A damper's eye, 25 mm wide and 30 mm in diameter, hangs on an M10 bolt beside a 12 mm steel arm. The arm holds one end of the bolt; this piece holds the other, so that the bolt isn't a cantilever. It stands on the arm's face, must leave 26 mm free for the eye, and has to pass the eye on the side away from the damper's body. The damper works with up to 2 kN at right angles to the bolt, shared by both supports. 480 a year, painted together with the arm.

The piece must step over the eye and come back to the arm, so I fold it as an L from 5 mm S235: one leaf holds the bolt and the other reaches the arm, where its end is welded.

Leaf and bend together stand 31 mm high, which leaves the 26 mm gap under the 5 mm leaf. The folded side runs 23 mm from the bolt's centre, 8 mm clear of the eye. It is 40 mm wide.

Half the load bends that side: without a rib, 1 kN x 28.5 mm over 40 x 5²/6 mm³ is about 170 MPa. S235 bears that as a steady stress, but the damper pushes and pulls at every swing, and the side ends in a weld. The toe of a fillet weld takes a range of about 80 MPa for two million cycles; at 340 MPa it lasts some 26,000. So the side has a 5 mm rib on its outer face, away from the eye: 20 mm deep, and 21 mm long from the arm to the bend, cut from the same sheet and welded to side and arm. At the arm, side and rib together see 37 MPa. The highest stress is where the rib ends, 1 kN x 7.5 mm over the side's own section or 45 MPa, which is good for about 1.4 million cycles at full load. The damper's real force should be measured.

The hole is 10.5 mm and comes with the laser cut. The two free corners have a 15 mm radius. With a single fold the piece needs no tool of its own.

The part in CadQuery (millimetres):

```python
"""Damper lug. z = 0 is the outer face of the bolt's leaf; the arm's face lies at z = 31."""

import cadquery as cq

LUG_W = 40
LUG_T = 5
DAMPER_GAP = 26
DAMPER_BOLT_HOLE = 10.5
LUG_DROP = 18
RIB_DEPTH = 20


def make_damper_lug():
    """A rib on the folded side's outer face, from the bend to the arm, keeps the damper's reversals from cracking the weld there."""
    face = -LUG_DROP - 2 * LUG_T
    top = DAMPER_GAP + LUG_T
    lug = (
        cq.Workplane("YZ")
        .moveTo(LUG_W / 2, 0)
        .lineTo(LUG_W / 2, LUG_T)
        .lineTo(-LUG_DROP, LUG_T)
        .tangentArcPoint((-LUG_T, LUG_T))
        .lineTo(face + LUG_T, top)
        .lineTo(face, top)
        .lineTo(face, 2 * LUG_T)
        .tangentArcPoint((2 * LUG_T, -2 * LUG_T))
        .close()
        .extrude(LUG_W / 2, both=True)
        .edges("|Z and >Y")
        .fillet(15)
        .faces("<Z")
        .workplane(origin=(0, 0, 0))
        .hole(DAMPER_BOLT_HOLE)
    )
    rib = (
        cq.Workplane("XY", origin=(0, face - RIB_DEPTH / 2, 2 * LUG_T))
        .rect(LUG_T, RIB_DEPTH)
        .extrude(DAMPER_GAP - LUG_T)
    )
    return lug.union(rib)


result = make_damper_lug()
```
